Eight spring contacts of one RJ45 port need a carrier that slides into the jack from behind. Depths are from the port face, heights from the module's middle; the board's top is 2.2 up.

Contacts stand at 1.02 mm pitch. Their tails alternate between 4.7 and 8.4 deep, each with a paddle 1.2 x 0.4 whose shoulders end 3.0 up. The spring tips, 0.49 wide, move between 8.9 and 7.1 up, and end 11.9 to 12.5 deep. Together they press down with up to 16 N.

The jack's slot is 10.3 wide at the front and 10.1 at the back. It has ledges 3.0 up, out to 5.6 each side, and grooves from 3.55 to 5.05 up, out to 6.5 at the front and 6.4 at the back, with catch shoulders 4.0 deep. These heights and the 5.6 are at the front; at the back the ledges are 3.09 up and out to 5.5, and the grooves run from 3.64 to 4.96 up. Its back is 12 deep and its roof 8.9 up. Plastic to V-0. Annual quantity: 480,000.

At 480,000 a year this is an injection moulding, in PBT-GF30 V0 for stiffness in thin sections.

A floor 0.8 thick holds the tails. Its slots are 1.05 x 0.42, so the 1.2 paddles bite by 0.15, and a chamfer leads them in. The floor stands on the board. A runner down each side lies 0.1 or less above the jack's ledge, and stops the jack if the springs' 16 N lifts it.

At the back a comb with 0.6 slots parts the tips. Its slots start 6.7 up, below their lowest point, and run to the top, so the tips cannot touch at any point of the stroke.

Two arms, 0.8 thick, end in hooks. They give way by 0.45 over 8.2 mm as they enter: 1.5 × 0.8 × 0.45 / 8.2² = 0.8% strain. Ears at the back stop against the jack, so the insert is held both ways.

The part in CadQuery (millimetres):

```python
"""Contact insert."""

from math import cos, radians, sin
import cadquery as cq

PINS = 8
PIN_PITCH = 1.02
LAND = 0.3
BOARD = (97, 31.8, 1.2)
BOARD_Z = 1
BOARD_TOP = BOARD_Z + BOARD[2]
CONTACT_T = 0.4
CONTACT_R = 0.8
TAIL_ROWS = (4.7, 8.4)
KNEE_Z = 3.05
SPRING_L, SPRING_ANGLE, PRELOAD = 9.4, 19.5, 0.4  # drawn free; the housing holds the tip down by the preload
SHOULDER_Z = 3
SPRING_TOP = KNEE_Z + 2 * CONTACT_R + CONTACT_T + (CONTACT_R + CONTACT_T) * cos(radians(SPRING_ANGLE)) + SPRING_L * sin(radians(SPRING_ANGLE))
JACK_BACK = 12
JACK_DRAFT = 0.5
PRELOAD_Z = SPRING_TOP - PRELOAD
COMB_FRONT, COMB_D, COMB_FLOOR, COMB_SLOT, COMB_LEAD = 11.6, 1, 6.7, 0.6, 0.1  # a plug moves the tips to y 12.5 and z 7.1 at most
INSERT_W, INSERT_FRONT, INSERT_BACK, INSERT_TOP, INSERT_WALL = 10, 2, 13.5, 4.9, 0.8
HOOK_X, HOOK_T, HOOK_H, HOOK_Y, HOOK_BARB, SNAP_PLAY = 6.35, 0.8, 1.2, 3.9, 0.5, 0.1
WELL_END, TAIL_SLOT, SLOT_LEAD = 10, (1.05, 0.42), 0.15
RUNNER = 0.45
RUNNER_Z = 3.1
SIDES = (1, -1)


def row(count, pitch):
    return [(i - (count - 1) / 2) * pitch for i in range(count)]


PIN_XS = row(PINS, -PIN_PITCH)
TAILS = [(x, TAIL_ROWS[i % 2]) for i, x in enumerate(PIN_XS)]  # pins 1 to 8, from the right with the keyway up


def both_edges(edge):
    """The corners of a symmetric outline, from those of its right edge."""
    return [(s * x, y) for s in SIDES for x, y in edge[::s]]


insert = (
    cq.Workplane("XY", origin=(0, INSERT_FRONT, BOARD_TOP))
    .box(INSERT_W, INSERT_BACK - INSERT_FRONT, INSERT_TOP - BOARD_TOP, centered=(True, False, False))
)

# two snap hooks, on ears that stop against the housing
inner, barb, root = HOOK_X - HOOK_T, HOOK_X + HOOK_BARB, JACK_BACK + SNAP_PLAY
hooks = (
    cq.Workplane("XY", origin=(0, 0, INSERT_TOP))
    .polyline([
        (0, root), (inner, root), (inner, INSERT_FRONT), (HOOK_X, INSERT_FRONT), (barb, HOOK_Y - LAND), (barb, HOOK_Y),
        (HOOK_X, HOOK_Y), (HOOK_X, root), (barb + LAND, root), (barb + LAND, INSERT_BACK), (0, INSERT_BACK),
    ])
    .close()
    .extrude(-HOOK_H)
    .mirror("YZ", union=True)
)
insert = insert.union(hooks)

# a runner down each side, with a lead-in
top = RUNNER_Z + RUNNER
runners = (
    cq.Workplane("YZ")
    .polyline([(INSERT_FRONT, top), (INSERT_FRONT, RUNNER_Z + SLOT_LEAD), (HOOK_Y, RUNNER_Z), (WELL_END, RUNNER_Z), (WELL_END, top)])
    .close()
    .extrude(INSERT_W / 2 + RUNNER, both=True)
)
insert = insert.union(runners)

# the comb parts the springs' tips over their whole stroke
comb = (
    cq.Workplane("XY", origin=(0, (COMB_FRONT + INSERT_BACK) / 2, INSERT_TOP))
    .rect(INSERT_W, INSERT_BACK - COMB_FRONT)
    .extrude(PRELOAD_Z - SNAP_PLAY - INSERT_TOP, taper=JACK_DRAFT)
)
insert = insert.union(comb)
comb_slot = (
    cq.Workplane("XZ", origin=(0, COMB_FRONT, 0))
    .polyline(both_edges([(COMB_SLOT / 2, COMB_FLOOR), (COMB_SLOT / 2, PRELOAD_Z - LAND), (COMB_SLOT / 2 + COMB_LEAD, PRELOAD_Z)]))
    .close()
    .extrude(-COMB_D)
)
for x in PIN_XS:
    insert = insert.cut(comb_slot.translate((x, 0, 0)))

well = (
    cq.Workplane("XY", origin=(0, INSERT_FRONT, SHOULDER_Z))
    .box(INSERT_W - 2 * INSERT_WALL, WELL_END - INSERT_FRONT, INSERT_TOP - SHOULDER_Z, centered=(True, False, False))
)
insert = insert.cut(well)

# slots for the paddles, with a lead-in
tail_slots = (
    cq.Workplane("XY", origin=(0, 0, BOARD_TOP))
    .pushPoints(TAILS)
    .rect(*TAIL_SLOT)
    .extrude(SHOULDER_Z - BOARD_TOP)
)
insert = (
    insert.cut(tail_slots)
    .edges("|X")
    .edges(cq.selectors.BoxSelector(
        (-INSERT_W / 2, INSERT_FRONT + 1, SHOULDER_Z - SLOT_LEAD / 3),
        (INSERT_W / 2, WELL_END - 1, SHOULDER_Z + SLOT_LEAD / 3),
    ))
    .chamfer(SLOT_LEAD)
)

result = insert
```
